Folded, this fork lies over the front of a pocket handle; opened, it swings 180 degrees toward +x on a 2.9 mm pin in a 1.65 mm layer. From the pivot's centre, y along the handle, a 2.4 mm stop pin stands at (-2.5, 18.5) for the closed tang and a spring's end at y = -3.95, x = -6.2 to -7.7, for the open one, while the spring's nose sits 4.8 mm from the pivot on the -x side and can lift 1.2 mm. The handle's face is 3.4 mm above the tang's mid-plane, open for the neck from x = -2.5 outward between y = 24 and 34, and the head may rise to 14 mm and reach y = 95. With 200,000 made a year, it takes 20 N at the tips and is washed after every meal.

The arched head is higher than the layer, so the fork has to leave its layer: a flat tang up to y = 23.3, then a crank of about 33 degrees through the opening. It is 1.5 mm stainless 420, blanked with trim stock, pressed, trimmed, hardened and polished.

The tang's 6 mm round end lifts the nose 1.2 mm. A flat at x = -1.25 lands on the stop pin, and a shoulder 4 mm from the pivot meets the spring's end.

The neck is 6.2 mm wide. Loaded at the tips, 63 mm away, it sees 20 x 63 / 2.3 = 550 MPa, fine once hardened.

The head is about 25 mm wide and arches to 12.1 mm. Four tines, 32.5 mm long, come back down to 2.5 mm above the handle, where they catch less. The slots are 2.7 mm wide at their round roots, well over the sheet's thickness, so the punches last. The tines' backs are ground thinner toward the tips, at 20 degrees to the tang.

The model, in CadQuery:

```python
"""Fork."""

import math
import cadquery as cq

TOOL_T = 1.5
SIDE = 9.5  # half the width at the pivot
STOP_PIN = (-2.5, 18.5)
PIVOT_HOLE, PIN_HOLE = 3, 2.5
PIN_PLAY = 0.1  # every pin's shank is this much under its hole
CAM_R, HEEL_R = 6, 0.8
FLAT = 4.2  # pivot to the tang's flats, which clear the nose
SHOULDER = 4  # pivot to the open stop
TRIM_PLAY = 0.05  # room at each stop for a trimmed tang; the nose takes it up
KICK_X = STOP_PIN[0] + (PIN_HOLE - PIN_PLAY) / 2 + TRIM_PLAY  # the closed stop
CORNER_R = 0.8
KICK = [(KICK_X, STOP_PIN[1] + 1.8, 1), (KICK_X, 7, 3)]
HEELS = [(-FLAT, 0.2, 3), (-8.5, -7, 0), (8, -7, 0), (8, -2.95, 0), (FLAT, -0.1, CORNER_R)]  # the round end is cut from this
TANG = [*KICK, (-FLAT, 4, 3), *HEELS, (FLAT, SHOULDER, CORNER_R), (SIDE, SHOULDER, CORNER_R)]
NECK = 3.1  # half width
CRANK_Y = 23.3  # the tang is flat up to here
TAPER_OUT, NECK_OUT = (SIDE, 9, 10), (NECK, 17, 20)  # from the tang's shoulder into the neck
NECK_IN = (-NECK, 22, 1.5)  # and from the neck back to the kick
FORK_AXIS = cq.Location((4.6, 0, 0), (0, 0, 1), 1.3)
FORK_SHOULDER = [(NECK, 32, 9), (12.6, 43.2, 14)]
FORK_TIP, TINES, TINE_PITCH, TINE_TIP, SLOT_W, SLOT_ROOT = 86.2, 4, 6.5, 1.6, 2.7, 53.7
FORK_SIDE = [(CRANK_Y, 0, 0), (25.6, 0, 7), (38, 8, 25), (62, 13.5, 70), (90, 6, 0)]
FORK_CROWN_R = 150
POINT_Z, POINT_ANGLE = 6.7, 20  # the backs of the tines are ground down to their points
FORM_HALF = 22  # half width of the pressed form
FORM_BLEND = 9  # length over which the flat neck takes its curve across
PLAN_H = 40  # height of the plan's prism, centred on the tang


def rounded(line, corners, close=True):
    """A line through corners, each with its radius."""
    points = [cq.Vector(x, y) for x, y, _ in corners]
    for k, (_, _, r) in enumerate(corners):
        start = points[k]
        if r:
            back = (points[k - 1] - points[k]).normalized()
            ahead = (points[(k + 1) % len(points)] - points[k]).normalized()
            half = back.getAngle(ahead) / 2
            start = points[k] + back * (r / math.tan(half))
            middle = points[k] + (back + ahead).normalized() * (r / math.sin(half) - r)
            end = points[k] + ahead * (r / math.tan(half))
        line = line.lineTo(start.x, start.y) if k else line.moveTo(start.x, start.y)
        if r:
            line = line.threePointArc((middle.x, middle.y), (end.x, end.y))
    return line.close() if close else line.wire()


def placed(location, corner):
    x, y, _ = (location * cq.Location((corner[0], corner[1], 0))).toTuple()[0]
    return x, y, corner[2]


def tool_plan(corners):
    """The tang, running on into corners."""
    beyond = (
        cq.Workplane("XY", origin=(0, -SIDE / 2, 0))
        .box(2 * SIDE, SIDE, PLAN_H)
        .cut(cq.Workplane("XY").cylinder(PLAN_H, CAM_R))
    )
    return (
        rounded(cq.Workplane("XY", origin=(0, 0, -PLAN_H / 2)), TANG + corners)
        .extrude(PLAN_H)
        .cut(beyond)
        .edges("|Z")
        .filter(lambda e: e.Center().y < 0 and abs(math.hypot(e.Center().x, e.Center().y) - CAM_R) < 0.01)
        .fillet(HEEL_R)
        .cut(cq.Workplane("XY").cylinder(PLAN_H, PIVOT_HOLE / 2))
    )


def pressed_form(side, cross_r, stations=36):
    """Sheet about x = 0: flat along the tang, then following side, and curved across to cross_r."""
    path = rounded(cq.Workplane("YZ"), side, close=False).val()
    length = path.Length()
    sections = []
    for k in range(stations + 1):
        share = (k / stations) ** 1.5
        blend = min(share * length / FORM_BLEND, 1)
        bow = math.asin(FORM_HALF / cross_r) * blend ** 2 * (3 - 2 * blend)
        arcs = []
        for h in (-TOOL_T / 2, TOOL_T / 2):
            x, z = FORM_HALF - h * math.sin(bow), FORM_HALF * math.tan(bow / 2) + h * math.cos(bow)
            reach = 4 * x / (3 * (1 + math.cos(bow)))  # handles that make the cubic a circular arc
            dx, dz = reach * math.cos(bow), reach * math.sin(bow)
            arcs.append([(-x, z), (-x + dx, z - dz), (x - dx, z - dz), (x, z)])
        lower, upper = arcs
        plane = cq.Plane(origin=path.positionAt(share), xDir=(1, 0, 0), normal=path.tangentAt(share) * -1)
        sections.append(
            cq.Workplane(plane).bezier(lower).lineTo(*upper[-1]).bezier(upper[::-1]).close().val()
        )
    flat_l = CRANK_Y + 2 * CAM_R
    flat = cq.Workplane("XY", origin=(0, CRANK_Y - flat_l / 2, 0)).box(2 * FORM_HALF, flat_l, TOOL_T)
    return cq.Workplane(obj=cq.Solid.makeLoft(sections)).union(flat)


def utensil_plan(axis, half):
    """The tang, tapering into a neck that runs along axis into the corners of half and their mirror image."""
    head = [NECK_OUT, *half, *[(-x, y, r) for x, y, r in half[::-1]], NECK_IN]
    return tool_plan([TAPER_OUT, *[placed(axis, corner) for corner in head]])


def fork_plan():
    half = list(FORK_SHOULDER)
    for k in range(TINES // 2):
        x = ((TINES - 1) / 2 - k) * TINE_PITCH
        half += [(x + side * TINE_TIP / 2, FORK_TIP, CORNER_R) for side in (1, -1)]
        half += [(x - TINE_PITCH / 2 + side * SLOT_W / 2, SLOT_ROOT, SLOT_W / 2) for side in (1, -1)]
    return utensil_plan(FORK_AXIS, half[:-1])


grind = cq.Workplane(
    cq.Plane(FORK_AXIS * cq.Location((0, FORK_TIP, POINT_Z), (1, 0, 0), -POINT_ANGLE))
).box(60, 60, 20, centered=(True, True, False))

fork = (
    cq.Workplane(obj=pressed_form(FORK_SIDE, -FORK_CROWN_R).val().moved(FORK_AXIS))
    .intersect(fork_plan())
    .cut(grind)
)

result = fork
```
